400 of these water pipes are needed a year, one for each plasma source. The pipe runs outside the case, round its sloped front, from an upper to a lower fitting. Positions are y/z in mm, forward and up from the tube stop in the upper fitting.

- Both fittings are for 3/8 in tube with ferrules, and face forward in one vertical plane. The lower stop is at 55/-232. Each nut ends 14.8 mm from its stop.
- The case's top is at z = -19 back from y = 41.7. From there the case slopes to 119.2/-73, drops to 119.2/-213 and turns back underneath.
- The planes z = 12 and z = -244 belong to the equipment at the gas ports.
- The pipe must come off for service without disturbing the fittings' bodies.
- Water: 5.7 L/min below 30 C, at most 6.9 bar, bore at least 7 mm.
- The pipe is exposed to knocks, in a room at 5 to 40 C.

Both fittings face forward, so a pipe bent in one plane with parallel ends slides into the two slack nuts in a single move, and comes off the same way.

I draw-bend 9.53 x 0.9 mm tube of 316L. It suits the ferrules, needs no paint against water and resists knocks better than soft copper. The bore is 7.73 mm, and 6.9 bar puts 0.69 x 7.73 / (2 x 0.9) = 3 MPa in the wall.

The pipe runs forward, falls at 45 degrees past the slope, drops straight and returns below. Two 45 degree bends make it shorter than one square corner would. The straight drop leaves 5.7 mm to the case. The upper and lower runs stay 7.2 mm inside the planes of the gas ports.

All three bends have a radius of 22 mm, 2.3 times the diameter, so one tool makes them. The straight ends are 54.6 and 52.7 mm long. The fittings cover 14.8 mm of each, and the rest leaves room to slide the nuts back.

The model, in OpenSCAD:

```openscad
// Long tube. y is forward and z up, as in the brief, but the origin differs:
// the tube stop in the upper fitting is at x = -22, y = 33.26, z = 244 here.

$fn = 96;

HEIGHT = 256;
PLATE_L = 98;
PORT_Y = 37.5;
PLATE_OFF = 10;
TUBE_D = 9.53;
TUBE_WALL = 0.9;
TUBE_X = 22;
TUBE_DEPTH = 12;
BEND_R = 22;
EDGE_T = 4.76;
TUBE_STOP = 7;
// the long tube falls at 45 degrees between these
SLOPE_START = 97;
TUBE_FRONT = 163;

// [y, z] corners of the centre line, in the plane x = -TUBE_X
LONG_TUBE = [
    [PLATE_OFF + PLATE_L / 2 - PORT_Y + EDGE_T + TUBE_STOP, HEIGHT - TUBE_DEPTH],
    [SLOPE_START, HEIGHT - TUBE_DEPTH],
    [TUBE_FRONT, HEIGHT - TUBE_DEPTH - TUBE_FRONT + SLOPE_START],
    [TUBE_FRONT, TUBE_DEPTH],
    [PORT_Y - PLATE_OFF + PLATE_L / 2 + EDGE_T + TUBE_STOP, TUBE_DEPTH]
];

function heading(a, b) = atan2(b[1] - a[1], b[0] - a[0]);

// Stations [y, z, heading] of a clockwise bend at corner b
function bend(a, b, c, r) =
    let (
        h = heading(a, b),
        turn = (h - heading(b, c) + 360) % 360,
        start = b - r * tan(turn / 2) * [cos(h), sin(h)],
        centre = start + r * [sin(h), -cos(h)],
        steps = ceil($fn * turn / 360)
    )
    [for (k = [0 : steps])
        let (t = h - turn * k / steps)
        [centre[0] - r * sin(t), centre[1] + r * cos(t), t]];

// Circle of radius r square to the centre line at station s
function ring(s, r) =
    [for (k = [0 : $fn - 1])
        let (u = 360 * k / $fn)
        [r * cos(u), s[0] - r * sin(u) * sin(s[2]), s[1] + r * sin(u) * cos(s[2])]];

module tube_along(path, d = TUBE_D, wall = TUBE_WALL, r = BEND_R) {
    last = len(path) - 1;
    stations = concat(
        [[path[0][0], path[0][1], heading(path[0], path[1])]],
        [for (i = [1 : last - 1]) each bend(path[i - 1], path[i], path[i + 1], r)],
        [[path[last][0], path[last][1], heading(path[last - 1], path[last])]]
    );
    n = len(stations);

    // out along the outer skin, back along the bore
    points = concat(
        [for (i = [0 : n - 1]) each ring(stations[i], d / 2)],
        [for (i = [n - 1 : -1 : 0]) each ring(stations[i], d / 2 - wall)]
    );
    faces = [
        for (i = [0 : 2 * n - 1], k = [0 : $fn - 1])
            let (j = (i + 1) % (2 * n), m = (k + 1) % $fn)
            [i * $fn + k, i * $fn + m, j * $fn + m, j * $fn + k]
    ];
    polyhedron(points = points, faces = faces, convexity = 6);
}

translate([-TUBE_X, 0, 0])
    tube_along(LONG_TUBE);
```
